- The axle on which a rope pulley turns at the top of a lift mast.
- Two welded lugs hold it, each 6.35 mm thick with a 12.5 mm hole. They are 16 mm apart inside and 28.7 mm outside (datum: one outer face).
- The pulley's bush has a 12 mm bore and is 15 mm long.
- Load across the pin: 3.2 kN when lifting, 10.4 kN when the winch is forced against its stops.
- It must come out with simple tools for a rope or bush change, and must not work loose through vibration.
- A bought M12 washer, 2.5 mm thick, is available for the far side.
- Rain and little care; 1,000 a year.

A headed pin with a split pin can be fitted and checked by eye, and has no thread to loosen. The shank is turned to 11.96 mm before zinc plating, a running fit in the bush and an easy one in the lugs, whose holes may shift a little in welding.

With the load spread over the 15 mm bush, the forced case gives 10,400 × 3.71 mm = 38.6 N·m, or 38,600 / 168 mm³ = 230 MPa. C45 carries that.

The head is 18 mm across and 4 mm thick, so it can't pull through the 12.5 mm hole. The cross hole is 3.2 mm, centred 33.8 mm from the head: past both lugs and the washer, plus 1 mm of end play for weld distortion. The 44 mm shank leaves solid metal beyond the hole, and its end is chamfered to start it through the lugs. The whole piece is turned from bar and cross drilled.

CAD program (CadQuery, mm):

```python
"""Pulley pin."""

import cadquery as cq

THICK = 6.35
CHAMFER = 1
LUG_GAP = 16
LUG_X = LUG_GAP / 2 + THICK
JOURNAL_D = 11.96  # f7 once plated, in bushes of bore 12
PIN_PLAY = 1
PIN_L, PIN_HEAD, PIN_K, PIN_WASHER, SPLIT_D = 44, 18, 4, 2.5, 3.2
SPLIT_AT = 2 * LUG_X + PIN_WASHER + SPLIT_D / 2 + PIN_PLAY

pin = (
    cq.Workplane("XY")
    .circle(JOURNAL_D / 2)
    .extrude(-PIN_L)
    .edges("<Z")
    .chamfer(CHAMFER)
)
pin = pin.union(cq.Workplane("XY").circle(PIN_HEAD / 2).extrude(PIN_K))
pin = pin.cut(
    cq.Workplane("XZ")
    .center(0, -SPLIT_AT)
    .circle(SPLIT_D / 2)
    .extrude(JOURNAL_D, both=True)
)

result = pin
```
